A toy quadcopter looks much the same from every side. A coloured fin on its canopy shows the pilot which way it points, and also covers a moulding mark.

Datum: the canopy's centreline, y toward the tail from the aircraft's middle, heights from the floor.

- The canopy is PP. Its crest is 103 mm high at y = 8, 98.2 at y = 35 and 88.8 at y = 63, and is round across, about a line at height 52.
- A recess 0.8 mm deep, which runs on forward as the windscreen, is to be filled from y = −13.5 to 56. It is about 20 mm wide, narrowing to 16 at the tail.
- Two 1.7 mm holes lie on the centreline at y = 2 and 51.5; the canopy is 1.0 and 1.5 mm thick there.
- A gate mark 2.5 mm across and under 0.4 mm high stands in the recess at y = −1.5.
- It must not come off in handling, and no screw may show.
- As light as possible; 50,000 a year.

The fin is injection-moulded in orange PP, the canopy's own material, so both expand alike.

A strip 0.8 mm thick fills the recess flush, with 0.1 mm of gap to its sides. The fin rises from it toward the tail and stands about 8 mm over the canopy at its tip. It leans in by 16 degrees on each side, which also gives the mould its draft. Inside it is hollow with a 0.7 mm wall: a solid fin would weigh more and sink at the surface.

Two 1.6 mm studs pass the holes. Their ends are upset with heat into heads 2.8 mm across and 0.6 mm thick, so nothing shows outside and no screws are needed.

A pocket 3.3 mm across and 0.4 mm deep under the strip clears the gate mark. Without it the strip would rock on the mark.

The model, in build123d:

```python
"""Dorsal fin."""

import functools
from math import cos, radians, tan
from build123d import *

WALL = 0.7
GAP = 0.1  # between mouldings that lie in each other
CANOPY_AXIS = 52
CANOPY_FOOT = 79
CANOPY_CREST = [(-68, 84), (-53, 92.5), (-34, 99), (-12, 102.6), (8, 103), (35, 98.2), (63, 88.8)]  # y, z
PANEL_DEPTH = 0.8
HOOD_EDGE = [(19, -3.8), (0, -13.5)]
STRIPE_EDGE = [(10.3, -10.6), (10.2, 22), (8.2, 56)]
FIN_RIDGE = [(10, 102), (41.5, 104.2), (47, 93)]  # y, z: its start, tip and heel
FIN_FOOT_W, FIN_LEAN, FIN_FOOT_Z, FIN_EDGE_R = 11, 16, 92, 1
STAKES, STAKE_D, STAKE_HEAD_D, STAKE_HEAD_H = [(0, 2), (0, 51.5)], 1.6, 2.8, 0.6
SPRUE_Y, SPRUE_D, SPRUE_ROOM = -1.5, 2.5, 0.4  # a pocket under the strip takes the mark of the upper shell's sprue


def prism(sketch, root, end, draft=0.0):
    """A sketch raised or sunk from the height root to end; it narrows by the draft on its way."""
    faces = [face if face.normal_at().Z > 0 else -face for face in sketch.faces()]
    with BuildPart() as raised:
        for face in faces:
            extrude(face, abs(end - root), taper=draft)
    return (raised.part if end > root else raised.part.mirror(Plane.XY)).moved(Pos(0, 0, root))


def post(d, root, end, draft=0.0):
    """A round boss or core pin on the z axis, d across at its end and wider at its root."""
    height, plane = abs(end - root), Plane((0, 0, root), x_dir=(1, 0, 0), z_dir=(0, 0, 1 if end > root else -1))
    if not draft:
        return Solid.make_cylinder(d / 2, height, plane)
    return Solid.make_cone(d / 2 + height * tan(radians(draft)), d / 2, height, plane)


@functools.cache
def dome(inset):
    """The canopy's top surface: its crest, turned about a line under the body."""
    crest = Edge.make_spline([Vector(0, y, z) for y, z in CANOPY_CREST])
    points = [crest @ (k / 12) + (crest % (k / 12)).rotate(Axis.X, -90) * inset for k in range(13)]
    with BuildPart() as part:
        with BuildSketch(Plane.YZ):
            with BuildLine():
                line = Spline(*[(p.Y, p.Z) for p in points])
                Polyline(line @ 1, (points[-1].Y, CANOPY_AXIS), (points[0].Y, CANOPY_AXIS), line @ 0)
            make_face()
        axis = Axis((0, 0, CANOPY_AXIS), (0, 1, 0))
        revolve(part.pending_faces.pop().rotate(axis, -90), axis, 180)
    return part.part


def crest_height(y):
    return Edge.make_spline(CANOPY_CREST).find_intersection_points(Axis((y, 0, 0), (0, 1, 0)))[0].Y


def stake_seat(y):
    """The flat inside the canopy on which a stud of the fin is upset."""
    return crest_height(y + STAKE_HEAD_D / 2) - PANEL_DEPTH - WALL - 0.3


def fin_ridge(inset):
    (y0, z0), (y1, z1), (y2, z2) = FIN_RIDGE
    with BuildSketch(Plane.YZ) as side:
        Polygon((y0, FIN_FOOT_Z - 5), (y2, FIN_FOOT_Z - 5), (y2, z2), (y1, z1), (y0, z0), align=None)
        if inset:
            offset(amount=-inset)
    with BuildPart() as part:
        extrude(side.sketch, FIN_FOOT_W, both=True)
        with BuildSketch(Plane.XZ):
            with Locations((0, FIN_FOOT_Z)):
                Trapezoid(FIN_FOOT_W - 2 * inset / cos(radians(FIN_LEAN)), 14, 90 - FIN_LEAN, align=(Align.CENTER, Align.MIN))
        extrude(amount=y2 + 5, both=True, mode=Mode.INTERSECT)
        fillet([e for e in part.edges() if e.center().Z > z2 and e.center().Y > y0 + 2], FIN_EDGE_R - inset)
    return part.part


def sprue_pocket():
    return post(SPRUE_D + 2 * SPRUE_ROOM, CANOPY_FOOT, crest_height(SPRUE_Y) - PANEL_DEPTH + SPRUE_ROOM).moved(Pos(0, SPRUE_Y))


@functools.cache
def fin(staked):
    """The strip that lies in the canopy, its hollow fin, and two studs: as moulded, or with their ends upset."""
    with BuildSketch() as bed:
        with BuildLine():
            ThreePointArc(HOOD_EDGE[1], (STRIPE_EDGE[0][0] / 2, HOOD_EDGE[1][1] + 0.7), STRIPE_EDGE[0])
            ThreePointArc(*STRIPE_EDGE)
            Line(STRIPE_EDGE[-1], (0, STRIPE_EDGE[-1][1]))
            mirror(about=Plane.YZ)
        make_face()
        offset(amount=-GAP)
    with BuildPart() as part:
        add(prism(bed.sketch, CANOPY_FOOT, CANOPY_FOOT + 30))
        add(dome(0), mode=Mode.INTERSECT)
        add(fin_ridge(0))
        add(dome(PANEL_DEPTH), mode=Mode.SUBTRACT)
        add([fin_ridge(WALL), sprue_pocket()], mode=Mode.SUBTRACT)
        for x, y in STAKES:
            seat = stake_seat(y)
            with Locations((x, y)):
                add(post(STAKE_D, crest_height(y) - PANEL_DEPTH / 2, seat - STAKE_HEAD_H * (1 if staked else (STAKE_HEAD_D / STAKE_D) ** 2)))
                if staked:
                    add(post(STAKE_HEAD_D, seat, seat - STAKE_HEAD_H))
    return part.part


result = fin(True)
```
